The power electronics of a drone hang under its two side rails on a floor plate, which also has to carry off their heat. From the centre of the plate's top face, the rails' M4 threads lie at (±60, ±155.5) mm and the rails' outer faces at y = ±165; the circuit board stands on six pressed-in standoffs at x = ±62, y = 0 and ±94, a heat pad of 80 x 50 mm lies at (10, 0), and a cover with a rim of 162 x 244 mm is held at (±70, ±117). Pump and aerial leads drop between the cover and each rail near x = 17, the tank's M5 screws go in later from below, through 9.5 mm holes in the rails' lower flanges at (0, ±155.5), spray reaches the underside, water inside must drain at (66, 40), and 300 are needed a year.

A flat plate does all of this, so I laser-cut it from 2 mm 5052-H32, which conducts heat well and resists wet, and anodise it black. No bends are needed: the rails stiffen it on both sides.

It is 162 x 330. Four ears reach the rails with 4.5 holes. Between the ears each side is cut back to y = ±124, which leaves 2 mm beyond the cover's rim and opens a gap for the leads to drop through and for the tank's screws and their key.

Ten holes of 4.2 take the standoffs for board and cover, pressed in from below so their heads can't pull through. A 6 mm hole takes the drain valve. The heat pad needs a plain, unbroken area, so the middle has no openings. The corners have radii of 5 to 8. The plate's edges are broken on the mill, because hands meet them during service.

The part in CadQuery (millimetres):

```python
"""Tail plate."""

import cadquery as cq

SIDES = (-1, 1)
CLEAR = {3: 3.4, 4: 4.5, 5: 5.5, 6: 6.6, 8: 9}
RAIL_Y, FLANGE_HOLE_Y = 165, 155.5
DRAIN_D = 6
TAIL_L = 156
TAIL_W = 224
TAIL_RIM = 10
TAIL_SHEET = 2
TAIL_EARS, TAIL_SCREWS = (-60, 60), [(x, y) for x in (-70, 70) for y in (-117, 117)]
TAIL_DRAIN = (66, 40)
POWER_BOARD_HOLES = [(x, y) for x in (-62, 62) for y in (-94, 0, 94)]


def both_sides(half):
    """Corners above the first axis, followed by their mirror images."""
    return half + [(x, -y) for x, y in half[::-1] if y]


def make_tail_plate():
    """Its top lies under the rails; through a pad it takes the power board's heat."""
    x, y, ear = TAIL_L / 2 + 3, TAIL_W / 2 + TAIL_RIM + 2, TAIL_EARS[1] - 14
    corners = both_sides([(x, RAIL_Y), (ear, RAIL_Y), (ear - 10, y), (10 - ear, y), (-ear, RAIL_Y), (-x, RAIL_Y)])
    plate = (
        cq.Workplane("XY")
        .polyline(corners)
        .close()
        .extrude(-TAIL_SHEET)
        .edges("|Z and (not (>Y or <Y))")
        .fillet(8)
        .edges("|Z and (>Y or <Y)")
        .fillet(5)
    )
    return (
        plate.faces(">Z")
        .workplane(origin=(0, 0, 0))
        .pushPoints([(x, side * FLANGE_HOLE_Y) for x in TAIL_EARS for side in SIDES])
        .hole(CLEAR[4])
        .faces(">Z")
        .workplane(origin=(0, 0, 0))
        .pushPoints(TAIL_SCREWS + POWER_BOARD_HOLES)
        .hole(4.2)
        .faces(">Z")
        .workplane(origin=(0, 0, 0))
        .pushPoints([TAIL_DRAIN])
        .hole(DRAIN_D)
    )


result = make_tail_plate()
```
